A valve's push rod ends in a fork that drives a carriage inside the vacuum, and this part links the two. The fork measures 8 mm across its outer faces with a 4.2 mm slot; the carriage's tongue in the slot is 3.8 mm thick, and all the holes are 5.0 mm. The air cylinder can push with 1.37 kN. The link must come apart at overhaul, stay put in any position and need no grease. When the valve locks, a plate's edge comes within 4.2 mm of the pin's axis, so nothing may reach more than 4 mm from it; along the axis there is room for 16 mm. One is used per valve, 1,000 a year.

With 5.0 mm holes given, the pin is turned from 316L bar to 4.95 mm, which slides in by hand. It works in double shear: 1,374/(2 × 19.2) = 36 MPa, so plain soft stainless is enough.

To make it removable without a press, it has a groove near each end for a standard 3.2 mm retaining clip. The grooves are 0.65 mm wide with a 3.2 mm root, centred 4.4 mm either side of the middle, so the clips sit just outside the 8 mm fork. The shear planes lie about 2 mm from the middle, where the pin keeps its full section. A fitted clip is at most 7.3 mm across, so it reaches less than 3.7 mm from the axis, inside the 4 mm allowed.

The length of 11.5 mm leaves a shoulder beyond each groove, and 0.3 mm chamfers help it into the holes.

The model, in OpenSCAD:

```openscad
// Cross pin.

$fn = 96;

CARRIAGE_T = 8;
PIN_D = 5;
PIN_L = 11.5;
RUN = 0.05;
PIN_GROOVES = [for (s = [1, -1]) [s * (CARRIAGE_T / 2 + 0.4), 0.65, 3.2]];  // DIN 6799

// A half section, less its grooves, revolved about z.
module turned(outline, grooves = []) {
    rotate_extrude()
        difference() {
            polygon(outline);
            for (g = grooves) {
                z = g[0];
                width = g[1];
                root = g[2];
                translate([root / 2, z - width / 2])
                    square([root, width]);
            }
        }
}

z0 = -PIN_L / 2;
z1 = PIN_L / 2;

r = (PIN_D - RUN) / 2;

turned([[0, z0], [r - 0.3, z0], [r, z0 + 0.3], [r, z1 - 0.3], [r - 0.3, z1], [0, z1]], grooves = PIN_GROOVES);
```
